- Lies on the bench and fixes the distance between a plate reader and the stacker at its right.
- In mm: x from the stacker's middle, y from its front, z from the bench.
- Two cups for the reader's right feet: 43 square, axes at x -188, y 24 and 348. M3 threads in their undersides, 16.5 off the axis both ways, in two opposite corners.
- The reader's feet can take up 6 mm of lift; the cups' floors use 1.5 of it.
- Docking angle on the stacker: level leg with its underside at z 7, x -142 to -95, y 31 to 340. M4 screws come down through its slots at x -110, y 40 and 330, to z 2.2.
- Stacker's front left foot: 25 across, at x -81, y 40.
- A shoved reader pulls with 144 N.
- Wet bench, 70% ethanol. One per stacker, 500 a year.

Under the cups the plate should be thin, since it lifts the reader. I take 2 mm 5052-H32: the M3 countersinks are 1.7 mm deep, so the heads just sink flush with the underside. With the cups' floors the lift is 3.5 mm of the 6 available.

Under the docking angle the sheet rises to a band with its top at z 7. That leaves 5 mm beneath, where pressed-in M4 nuts hang 2 mm down and the screw tips stay off the bench. Beyond the band the sheet returns to the bench and runs on to x -68, so that the band is supported on both sides along most of its length.

The pull of 144 N steps up by 5 mm there: 144 x 5 / 212 mm³ = 3.4 MPa over the band's 318 mm.

Right of x -97 the plate starts at y 57, clear of the stacker's foot, which ends at 52.5. Laser cutting holds the cups' spacing; the sheet is then bent, countersunk and anodised.

The model, in CadQuery:

```python
"""Baseplate."""

import math

import cadquery as cq

BOTH = (-1, 1)
CLINCH = {3: 4.2, 4: 5.4}
DOCK_T, DOCK_X, DOCK_Y, DOCK_RISE = 2, -218, (2, 370), 5
CUP_X = -188
CUP_Y = (24, 348)
CLEARANCE = {2: 2.4, 2.5: 2.9, 3: 3.4, 4: 4.5, 5: 5.5}

top, run = DOCK_T + DOCK_RISE, 10
miter = DOCK_T / 2 * math.tan(math.atan2(DOCK_RISE, run) / 2)


def bends(*heights):
    """Picks the bend edges at these heights, without the ends of the sheet."""
    return lambda e: -160 < e.Center().x < -80 and round(e.Center().z, 3) in heights


# a raised band passes under the docking angle
plate = (
    cq.Workplane("XZ", origin=(0, DOCK_Y[0], 0))
    .polyline([
        (DOCK_X, DOCK_T),
        (-141 - run - miter, DOCK_T),
        (-141 - miter, top),
        (-94 + miter, top),
        (-94 + run + miter, DOCK_T),
        (-68, DOCK_T),
        (-68, 0),
        (-94 + run - miter, 0),
        (-94 - miter, DOCK_RISE),
        (-141 + miter, DOCK_RISE),
        (-141 - run + miter, 0),
        (DOCK_X, 0),
    ])
    .close()
    .extrude(DOCK_Y[0] - DOCK_Y[1])
)
plate = plate.edges("|Y").filter(bends(DOCK_T, DOCK_RISE)).fillet(DOCK_T)
plate = plate.edges("|Y").filter(bends(0, top)).fillet(2 * DOCK_T)

plate = (
    plate
    .cut(cq.Workplane("XY").box(161, 27, 21, centered=False).translate((-161, 0, -1)))
    .cut(cq.Workplane("XY").box(97, 57, 21, centered=False).translate((-97, 0, -1)))  # clears the front foot
    .cut(cq.Workplane("XY").box(161, 25, 21, centered=False).translate((-161, DOCK_Y[1] - 25, -1)))
    .edges("|Z and <X").fillet(4)
)

# Cup screws, countersunk from below
plate = (
    plate.copyWorkplane(cq.Workplane("YX"))
    .pushPoints([(y - i * 16.5, CUP_X + i * 16.5) for y in CUP_Y for i in BOTH])
    .cskHole(CLEARANCE[3], 2 * 1.12 * 3, 90)
)

# Dock screws
plate = (
    plate.copyWorkplane(cq.Workplane("XY", origin=(0, 0, top)))
    .pushPoints([(-110, y) for y in (40, 330)])
    .hole(CLINCH[4])
)

result = plate
```
